Please design what keeps four batteries in place sideways on the floor of a carrier robot. Each block weighs 5.5 kg and is 181 mm long across the robot, 76 mm wide and 167 mm high. They stand in a row, 304 mm in all.

Datum is the middle of the row on the floor sheet. The floor has four 5.5 mm holes, at ±70 mm across and ±176 mm along. Bars on the floor, with their screw heads, limit the width to 236 mm. Bulkheads 159 mm from the middle hold the row lengthwise and leave 22 mm of height above the floor; a strap holds it from above.

Foam strips, 6 mm thick and 12 mm high, go between the blocks' ends and your part. They should be squeezed by 1.5 mm each, so that a block still lifts out by hand. Expect bumps and slopes of 15 degrees. It sits inside a closed hull. We build 20 robots a year.

The blocks need two low side walls and a base that reaches the floor's holes. A channel of 2 mm 5052 gives both with two bends, and at 20 a year laser and press brake need no tool.

The inside width follows from block and foam: 181 + 2 × 4.5 = 190 mm. The flanges are 18 mm high, enough to back the 12 mm strips and low enough to pass under the bulkheads.

The tray is 372 mm long, more than the 304 mm row, so the four screws at ±176 mm stand clear of the blocks and their nuts can sit on the base. A window of 130 × 280 mm takes out about 0.2 kg. Each block still rests on some 25 mm at either end. It stays uncoated, since it sits inside the hull.

CAD program (FreeCAD, mm):

```python
"""Battery tray."""

import FreeCAD as App
import Part
from FreeCAD import Vector

SIDES = (-1, 1)
CLEAR = {3: 3.4, 4: 4.5, 5: 5.5, 6: 6.6, 8: 9}


def corners(a, b, x=0, y=0):
    """The four points a and b to either side of (x, y)."""
    return [(x + i * a, y + j * b) for i in SIDES for j in SIDES]


TRAY_T, TRAY_HALF, TRAY_L, TRAY_Y, TRAY_WINDOW = 2, 97, 372, -113, (130, 280)  # 190 mm between its flanges, for blocks up to 183.5
TRAY_SCREWS = corners(70, 176, 0, TRAY_Y)


def block(half, bottom, top, radius):
    """Block along the tray, with its two long lower edges rounded."""
    box = Part.makeBox(2 * half, TRAY_L, top - bottom, Vector(-half, -TRAY_L / 2, bottom))
    edges = [e for e in box.Edges
             if abs(e.CenterOfMass.x) > half - 0.01 and e.CenterOfMass.z < bottom + 0.01]
    return box.makeFillet(radius, edges)


def holes(top, points, diameter, depth):
    return [Part.makeCylinder(diameter / 2, depth, Vector(x, y, top - depth)) for x, y in points]


part = block(TRAY_HALF, 0, 18, 2 * TRAY_T).cut(block(TRAY_HALF - TRAY_T, TRAY_T, 20, TRAY_T))

for hole in holes(TRAY_T, [(x, y - TRAY_Y) for x, y in TRAY_SCREWS], CLEAR[5], TRAY_T):
    part = part.cut(hole)

width, length = TRAY_WINDOW
window = Part.makeBox(width, length, TRAY_T, Vector(-width / 2, -length / 2, 0))
window = window.makeFillet(15, [e for e in window.Edges if abs(e.CenterOfMass.z - TRAY_T / 2) < 0.01])
part = part.cut(window)

result = part.removeSplitter()
Part.show(result)
```
